Where two scissor arms cross, they turn on a common pin. Each arm carries a sleeve 39.75 mm long with a lined bush at each end, 16 mm bore and 15 mm long; the sleeves stand 3.5 mm apart, with a thrust washer and a shim between them. Up to 10 kN passes from one arm to the other while they turn by about 86° at each lift, some ten times a shift in a dusty welding shop. The joint must stay free to turn, must not come apart by itself, and must be open to dismantling from both ends. Tables are built at 1,000 a year with two such joints each.

The load crosses a narrow gap, so shear is mild and bending decides. It peaks at the bush next to the gap, 9.25 mm from the middle: 10 kN × 9.25 mm / 398 mm³ = 232 MPa. Tempered 42CrMo4 carries that with a good margin at 16 mm.

The pin is turned to 15.95 mm, which leaves 0.05 mm in the bushes, and zinc plated. Both ends are tapped M8, 16 mm deep, for a screw and a large washer. The drillings leave the middle 45.5 mm solid, so the stressed sections are whole.

With the 1.5 mm shim, the sleeves and their gap add up to 83 mm, and a pin of 83.5 mm would do. But the shim is chosen from 0 to 3 mm to suit the welded frames, and with 3 mm the sum is 84.5 mm: that pin would be 1 mm shorter than the sleeves and their gap, and the washers would clamp the arms. So the pin is 85 mm long, which suits every shim: the washers can be drawn tight against the pin's own ends while the arms stay free. With no shim it merely floats endwise by 3.5 mm. Chamfers of 0.5 mm help it into the bushes.

CAD program (build123d, mm):

```python
"""Pivot pin. The washers are drawn tight on the pin's ends and leave the joint free with every shim."""

from build123d import *

RAIL = (30, 60, 3, 4.5)
HEAVY = (40, 60, 5, 6)
TUBE_W, TUBE_H, WALL, END_W = *RAIL[:3], HEAVY[0]
OUTER_Y = 225
INNER_Y = 182
PIN_D = 16
PLAY = 0.05
END_PLAY = 0.5
PROUD = 5
THRUST_T = 1.5
SIDE_SHIM = (PIN_D, 22, 1.5)  # chosen from 0 to 3 thick to suit the welded frames' widths
MAX_SHIM = 3
PIVOT_GAP = THRUST_T + SIDE_SHIM[2] + END_PLAY
PIVOT_SLEEVE = (OUTER_Y - INNER_Y + TUBE_W - PIVOT_GAP) / 2 + PROUD
PIVOT_PIN = 2 * PIVOT_SLEEVE + PIVOT_GAP - SIDE_SHIM[2] + MAX_SHIM + END_PLAY  # long enough for the thickest shim


def rod(d, z0, z1, mode=Mode.ADD, at=(0, 0), plane=Plane.XY):
    """A round from z0 to z1 along the plane's normal, in the part that is being built."""
    with Locations(plane), Locations((*at, (z0 + z1) / 2)):
        Cylinder(d / 2, abs(z1 - z0), mode=mode)


def bore(d, z0, z1, at=(0, 0), plane=Plane.XY):
    rod(d, z0, z1, Mode.SUBTRACT, at, plane)


COARSE = {4: 0.7, 5: 0.8, 6: 1, 8: 1.25, 12: 1.75}


def tapped(m, z, depth, at=(0, 0)):
    """A blind thread from z, drilled three pitches deeper; a negative depth goes down."""
    bore(m, z, z + depth, at)
    bore(round(m - COARSE[m], 1), z, z + depth + (3 if depth > 0 else -3) * COARSE[m], at)


length = PIVOT_PIN
m = 8

with BuildPart() as p:
    rod(PIN_D - PLAY, 0, length)
    chamfer(p.edges().filter_by(GeomType.CIRCLE), 0.5)
    tapped(m, 0, 16)
    tapped(m, length, -16)

result = p.part
```
